Between a manipulator's wrist and its jaw we need a solid middle piece.

From the wrist comes a shaft with a 15 mm shoulder, a hexagon of 12 mm across flats and then an M12 × 1 thread for a nut. The shoulder's face is the datum, and the shaft can be cut to suit any length of yours up to 25 mm. Two 4 mm steel jaw plates run forward, one above and one below, with their inner faces 40 mm apart. They can be up to 55 mm wide at your end and will be drilled to your pattern.

The wrist stalls at 10.6 N m. The jaw's rod runs through the shaft and pushes the plates away with up to 1.6 kN. The load is 10 kg, held 98 mm ahead of the datum. Sea water and hard knocks; 12 a year.

This is a plain block, milled from 316: 18 mm long, 52 wide and 40 high, so the plates lie flat on its top and bottom. It is blackened.

A broached hexagon runs right through, 0.06 mm over the shaft's 12 mm. It takes the wrist's torque on its flats, while the nut pulls the block against the shoulder and removes the play along the shaft.

Each plate gets two M5 threads, 10 mm deep, halfway along the block and 19 mm either side of the axis. Far apart, they resist twisting well. The rod's 1.6 kN is 400 N for each screw. The 10 kg acts 89 mm ahead of them, 8.7 N m, which adds about 115 N per screw when it pulls in the plates' plane. M5 stainless carries both easily, and 7 mm of metal remains outside each hole's centre.

The part in build123d (millimetres):

```python
"""Palm."""

import math
from build123d import *

UP = (0, 0, 1)
SIDES = (-1, 1)
PORT_THREAD, POWER_THREAD, TETHER_THREAD = 11.11, 12.7, 19.05  # 7/16-20, 1/2-20 and 3/4-16 UNF; this part has none of them
PITCH = {2: 0.4, 3: 0.5, 4: 0.7, 5: 0.8, 6: 1, 8: 1.25, 10: 1.5, PORT_THREAD: 1.27, POWER_THREAD: 1.27, TETHER_THREAD: 1.588, 12: 1, 16: 1}
FIT = 0.06
PALM = (18, 52, 40)
PALM_BOLT_Y = 19
PALM_HEX = 12


def at(point, out=UP, across=None):
    """The place at a point whose z axis is out."""
    return Plane(origin=point, x_dir=across, z_dir=out).location


def circle_of(count, radius, first=0):
    return [(radius * math.cos(a), radius * math.sin(a)) for a in (math.radians(first + 360 * k / count) for k in range(count))]


def frame_of(x0, x1, y0, y1, r=0):
    return [(x0, y0, r), (x1, y0, r), (x1, y1, r), (x0, y1, r)]


def outline(corners):
    """A sketch through corners (u, v) or (u, v, radius)."""
    if sum(a[0] * b[1] - a[1] * b[0] for a, b in zip(corners, [*corners[1:], corners[0]])) < 0:
        corners = corners[::-1]
    with BuildSketch(mode=Mode.PRIVATE) as sketch:
        Polygon(*[c[:2] for c in corners], align=None)
        for u, v, r in (c for c in corners if len(c) > 2 and c[2]):
            fillet(sketch.vertices().sort_by_distance((u, v, 0))[0], r)
    return sketch.sketch


def slab(shape, low, high, plane=Plane.XY, mode=Mode.ADD):
    """Extrudes a sketch, or a list of corners, between two heights over a plane."""
    sketch = outline(shape) if isinstance(shape, list) else shape
    extrude(plane.offset(low) * sketch, amount=high - low, dir=plane.z_dir, mode=mode)


def holes(points, out, d, depth):
    """Holes from points on a face that looks along out."""
    with Locations(*[at(p, out) for p in points]):
        Cylinder(d / 2, depth, align=(Align.CENTER, Align.CENTER, Align.MAX), mode=Mode.SUBTRACT)


def tapped(points, out, d, depth):
    """Blind threads, with the tap drill two pitches deeper."""
    holes(points, out, d, depth)
    holes(points, out, d - PITCH[d], depth + 2 * PITCH[d])


def hexagon(flats, corner=0):
    return [(x, y, corner) for x, y in circle_of(6, flats / math.sqrt(3))]


length, wide, high = PALM
with BuildPart() as palm:
    slab(frame_of(0, length, -wide / 2, wide / 2), -high / 2, high / 2)
    slab(hexagon(PALM_HEX + FIT), 0, length, Plane.YZ, Mode.SUBTRACT)
    for s in SIDES:
        tapped([(length / 2, t * PALM_BOLT_Y, s * high / 2) for t in SIDES], (0, 0, s), 5, 10)

result = palm.part
```
